- Purpose: end the swing of a motor-driven vacuum shutter in both directions.
- Datum: the shutter's vertical axis and the top of the motor bracket's floor.
- Bracket floor: 2 mm sheet of 304, 38 mm wide and centred on the axis. It ends 16 mm in front of the axis, with corners rounded to 3 mm.
- Moving part: a radial pin 4 mm thick, 15 mm above the floor, reaching 23 mm from the axis. It swings 42.5° to either side of straight ahead, and must be stopped there within 0.5°.
- The pin sits in a sleeve 16 mm across, which turns with it.
- Load: the motor can stall against either stop with 2 N m.
- Surroundings: dry air inside a cabinet, under the vacuum chamber.
- Yearly need: 40.

Both stops can be the two sides of one notch, so their spacing is cut in one go and needs no setting. The plate is laser-cut from 2 mm 304, like the bracket it is welded to, and tumbled. It stands across the bracket's floor, 11 to 13 mm in front of the axis, which leaves 3 mm to the turning sleeve and keeps it off the floor's rounded corners.

The plate is 38 × 18 mm, with a notch 29.4 mm wide and 6 mm deep in its top edge. The pin passes 1 mm above the notch's floor. At 42.5° the notch's outer corner lies 14.7 cos 42.5° − 13 sin 42.5° = 2.06 mm from the pin's centre line, so the 2 mm radius touches about 0.2° later. A plate welded 0.1 mm out of place can add 0.1/19.5 rad = 0.3°, which uses up the 0.5° allowed, and the motor's boss has 0.15 mm of play all round in the bracket's floor, worth another 0.15/19.5 rad = 0.4°. A welding jig alone therefore can't keep the limit. It must hold the plate to 0.2 mm, and at assembly the bracket must be shifted within the boss's play until the pin stops in the right place at both ends, before bracket and motor are screwed tight. That leaves at most 0.05 mm, or 0.15°, on top of the 0.2°.

Contact is 19.5 mm from the axis: 2,000/19.5 = 103 N. On a horn 4.3 mm wide, 3 mm above its root, that gives 73 MPa across the sheet and 37 MPa along it. Their sum of 110 MPa is safe for 304.

The model, in OpenSCAD:

```openscad
// Stop plate. Stands on the bracket's floor; the pin in the turning sleeve swings between its horns.
// Drawn lying flat: x = 0 is straight in front of the shutter's axis, y is the height above the floor, z runs from the front face toward the axis.
// MOTOR_FACE (the floor's underside) and COUPLING_Z (the sleeve's lower end) are heights from the top of the chamber's base plate;
// STOP_SCREW_Z is the pin's height above the sleeve's lower end.

$fn = 96;

MOTOR_FACE = -65;
COUPLING_Z = -52.5;
BRACKET_T = 2;
BRACKET_W = 38;
STOP_SCREW_Z = 4.5;
HORN_H = 6;
NOTCH_W = 29.4;
NOTCH_R = 0.5;

height = COUPLING_Z + STOP_SCREW_Z + HORN_H / 2 - MOTOR_FACE - BRACKET_T;

module rounded_rectangle(size, radius) {
    offset(r = radius)
        offset(delta = -radius)
            square(size, center = true);
}

module plate() {
    linear_extrude(BRACKET_T)
        difference() {
            translate([-BRACKET_W / 2, 0])
                square([BRACKET_W, height]);
            translate([0, height])
                rounded_rectangle([NOTCH_W, 2 * HORN_H], NOTCH_R);
        }
}

plate();
```
